A cargo drone stands on four legs. Each leg is bolted from below to the welded aluminium frame in its belly, and this piece takes the bolts.

Measure x from the inner face of the frame's outer cross plate, toward midship, and y from the inner wall of the lengthwise box tube, inboard.
- Five M10 bolts, class 10.9: at x = 26, 106 and 186 with y = 22; at x = 66 and 146 with y = 46. They reach 15 mm above the leg's pad.
- The pad is 196 x 110 mm, centred at x = 106, y = 5, level with the tube's underside.
- A second cross plate, 3 mm thick, crosses above at x = 106 to 109.
- Load: 3,400 N upward at the foot, touchdown included. The foot is 400 mm from the pad's centre, beyond the outer plate, and 220 mm outboard.
- Outdoor use; legs are replaced now and then.
- 120 a year.

The bolts need deep threads in a frame that is mostly thin sheet, and the load must reach the tube and both plates. A plain bar does both. It is 212 x 60 x 16 mm, sawn from 6061 flat bar, which welds to the rest of the frame.

Its long edge lies against the tube, one end meets the outer plate, and the second plate crosses its top. All three are welded to it.

With the pad prying about its edges, the worst bolt pulls about 4 kN. Over 15 mm of thread that is roughly 11 MPa in shear, low even for metal softened by welding. Tightening loads the thread more than landing does. The 70 N m usual for a 10.9 bolt would pull about 35 kN, or 100 MPa in the thread, and could strip it. The leg bolts are therefore tightened to 25 N m, dry: about 12.5 kN and 35 MPa, still three times the landing pull. The 16 mm thickness gives a thread 1.5 diameters long, and keeps the bolt tips below the plate that crosses over the middle hole.

The five holes are tapped in a jig. Nothing else is machined.

The part in CadQuery (millimetres):

```python
"""Leg backing. The origin is the middle of its underside, 106 mm from the outer plate and 30 mm from the tube; y points outboard, to the tube."""

import cadquery as cq

LEG_PAD_AT = (570, 375)
LEG_BOLTS = ((-80, 17), (0, 17), (80, 17), (-40, 41), (40, 41))
FRAME_XS = (570, 676)
BACKING, BACKING_Y = (2 * (FRAME_XS[1] - LEG_PAD_AT[0]), 60, 16), 350  # welded to the box tube and to both cross plates: it takes the leg bolts


def backing_holes():
    """y points to the tube."""
    return [(x, LEG_PAD_AT[1] - y - BACKING_Y) for x, y in LEG_BOLTS]


def make_leg_backing():
    length, width, thick = BACKING
    return (
        cq.Workplane("XY")
        .rect(length, width)
        .pushPoints(backing_holes())
        .circle(10 / 2)
        .extrude(thick)
    )


result = make_leg_backing()
```
